Painted steel parts are set down on a lift table and must not be scratched or slide. Design the pad for the table's middle line.

Datum is the pad's centre on the table's top, a 12 mm steel plate with M6 threads at 110 mm to the left and right. Other pads begin 270 mm to either side. Lengthwise of the table, the nearest edge is 70 mm away.

The load weighs 1,500 kg and may be uneven, so count on a quarter of it, 3.7 kN, on one pad. No metal may come near the load, even when the pad is squeezed. Parts can be oily. The table rides on a rail car, which its end buffers can stop at about 4.3 m/s². Pads wear and are changed from above. We need 60 a year.

Oil rules out natural rubber, so the pad is NBR, which also grips dry paint and is too soft to scratch it. It is cut by water jet from 15 mm sheet, as a laser would char rubber so thick and leave soot that marks paint; the countersinks are then ground with a conical stone. A mould would not pay for 60 a year.

At 270 × 70 mm it fits between its neighbours, with 135 mm free at each end and 35 mm to the table's edge. Less the screw holes, about 18,000 mm² carry the 3.7 kN, which is 0.2 MPa. The corners are rounded to 5 mm so that they don't lift and tear.

Two countersunk M6 screws hold it, 25 mm from the ends. Their heads lie 5 mm under the face. Should the rubber yield by a tenth of its thickness, 1.5 mm, there are still 3.5 mm between steel and paint. The countersinks open to 23 mm at the top, so a key reaches the screws when a pad is changed.

Oily parts are not held safely. A stop at 4.3 m/s² takes a friction of 4.3 / 9.81 = 0.44; dry rubber on paint has more, but an oil film can bring it below 0.2, and then the load slides. Load and pads must therefore be cleaned with a mild degreaser and wiped dry where they will meet, before the load is set down: the load while it stands on trestles, never while it hangs.

The part in OpenSCAD (millimetres):

```openscad
// Long pad. z = 0 is its upper face, 15 above the table's top.

$fn = 96;

SCREW = 6;
CLEAR = 6.6;
PAD_T = 15;
PAD_W = 70;
LONG_PAD = 270;
PAD_SUNK = 5;  // the screws' heads lie so far under the rubber's face
CORNER_R = 5;
eps = 0.01;

module oblong(w, h, r) {
    offset(r) square([w - 2 * r, h - 2 * r], center = true);
}

// Through hole countersunk for ISO 10642 screws, whose heads lie so far under the face.
module sunk_hole(m, under = 0) {
    sink_r = 1.12 * m + under;
    translate([0, 0, -PAD_T - eps])
        cylinder(h = PAD_T + 2 * eps, d = CLEAR);
    // 90 degree countersink
    translate([0, 0, -sink_r])
        cylinder(h = sink_r + eps, r1 = 0, r2 = sink_r + eps);
}

module pad(length) {
    difference() {
        translate([0, 0, -PAD_T])
            linear_extrude(PAD_T)
                oblong(length, PAD_W, CORNER_R);
        for (side = [-1, 1])
            translate([side * (length / 2 - 25), 0, 0])
                sunk_hole(SCREW, under = PAD_SUNK);
    }
}

pad(LONG_PAD);
```
